- 2,000 a year, two to each face mill holder.
- Passes cutting torque from the holder's nose to a slot in the cutter's back: 11 kN sideways on one flank.
- Datum: the nose face and the axis of the seat.
- Seat in the nose: 22.225 mm bore, 16 mm deep, 1 mm radius at the floor, hardened and ground.
- Pocket around the seat's mouth: 19.1 mm wide between the loaded flanks, 19.5 mm long, 2.5 mm deep, corners R2.5.
- Cutter slot: 19.25 mm wide, 11 mm deep. The key must enter it at any angle that its play allows.
- An M6 x 12 socket screw comes from behind, on the axis, through the seat's 4 mm floor.
- The cutter seats on the nose face, so nothing may hold it off.
- Works in emulsion and chips; must be replaceable when worn.

The shank carries the load and the square only sets the angle, so each gets its own fit. The shank is 22.215 mm, 0.01 mm under its seat, with a 1.2 mm lead that also clears the floor radius.

The head is 19 mm square and 9.5 mm high, which leaves about 1.5 mm in the slot's depth. Its flats run down through a foot sunk 2 mm in the pocket. With 0.1 mm of play over flats 14.7 mm long, the key turns by 0.4 degrees and spans 19.13 mm, so it still enters the slot.

The foot is turned to 24 mm across its corners to clear the pocket's radii. The head's corners stand 0.3 mm off the nose face, so the screw draws the shank onto the floor. The screw has 8 mm of thread in the key.

Turning gives shank and foot, and milling gives the square. The 20MnCr5 is case-hardened for wear, ground, with a relief above the shank for the wheel, then blackened.

CAD program (FreeCAD, mm):

```python
"""Drive key."""

from math import radians, tan

import FreeCAD as App
import Part
from FreeCAD import Vector

IN = 25.4
DRILL_POINT = 140
RELIEF_DEPTH = 0.2
KEY_W = 19
KEY_H = 3 / 8 * IN
KEY_EDGE = 0.3
SEAT_D = 7 / 8 * IN
SEAT_DEPTH = 16
SHANK_PLAY = 0.01
KEY_LEAD = 1.2
FOOT_D, FOOT_SUNK = 24, 2  # the foot's corners are turned off, to clear the pocket's
KEY_GAP, KEY_RELIEF_L, FLATS_SUNK = 0.3, 1, 2.5
KEY_SCREW_D = 6
KEY_SCREW_PITCH = 1
KEY_TAP_DEPTH = 11
KEY_CORE_DEPTH = 14


def cone_l(large_d, small_d, angle):
    return (large_d - small_d) / 2 / tan(radians(angle / 2))


KEY_SHANK_D = SEAT_D - SHANK_PLAY


def turned(points):
    """The solid that a profile of (radius, z) points makes around the z axis."""
    profile = Part.makePolygon([Vector(r, 0, z) for r, z in points + points[:1]])
    return Part.Face(profile).revolve(Vector(0, 0, 0), Vector(0, 0, 1), 360)


def drilled(d, depth, point=DRILL_POINT):
    """What a drill takes out below z = 0."""
    return turned([(0, 0), (0, -depth - cone_l(d, 0, point)), (d / 2, -depth), (d / 2, 0)])


shank, foot = KEY_SHANK_D / 2, FOOT_D / 2

# The head's corners stand clear of the nose face, so that the shank is drawn onto the seat's floor
head = Part.makeBox(KEY_W, KEY_W, KEY_H - KEY_GAP, Vector(-KEY_W / 2, -KEY_W / 2, KEY_GAP))
head = head.makeChamfer(KEY_EDGE, [e for e in head.Edges if e.CenterOfMass.z > KEY_H - 0.01])

# Shank, grinding relief and foot
body = turned([(0, -SEAT_DEPTH), (shank - KEY_LEAD, -SEAT_DEPTH), (shank, KEY_LEAD - SEAT_DEPTH), (shank, -FOOT_SUNK - KEY_RELIEF_L),
               (shank - RELIEF_DEPTH, -FOOT_SUNK), (foot, -FOOT_SUNK), (foot, KEY_GAP), (0, KEY_GAP)])

# The flats run on through the foot
flats_l = KEY_GAP + FLATS_SUNK
flats = Part.makeCylinder(KEY_W, flats_l, Vector(0, 0, -FLATS_SUNK))
flats = flats.cut(Part.makeBox(KEY_W, KEY_W, flats_l, Vector(-KEY_W / 2, -KEY_W / 2, -FLATS_SUNK)))
key = head.fuse(body.cut(flats)).removeSplitter()

core = drilled(KEY_SCREW_D - KEY_SCREW_PITCH, KEY_CORE_DEPTH)
upward = App.Placement(Vector(0, 0, -SEAT_DEPTH), App.Rotation(Vector(1, 0, 0), 180))
key = key.cut(core.transformed(upward.toMatrix()))
key = key.cut(Part.makeCylinder(KEY_SCREW_D / 2, KEY_TAP_DEPTH, Vector(0, 0, -SEAT_DEPTH)))

result = key
Part.show(result)
```
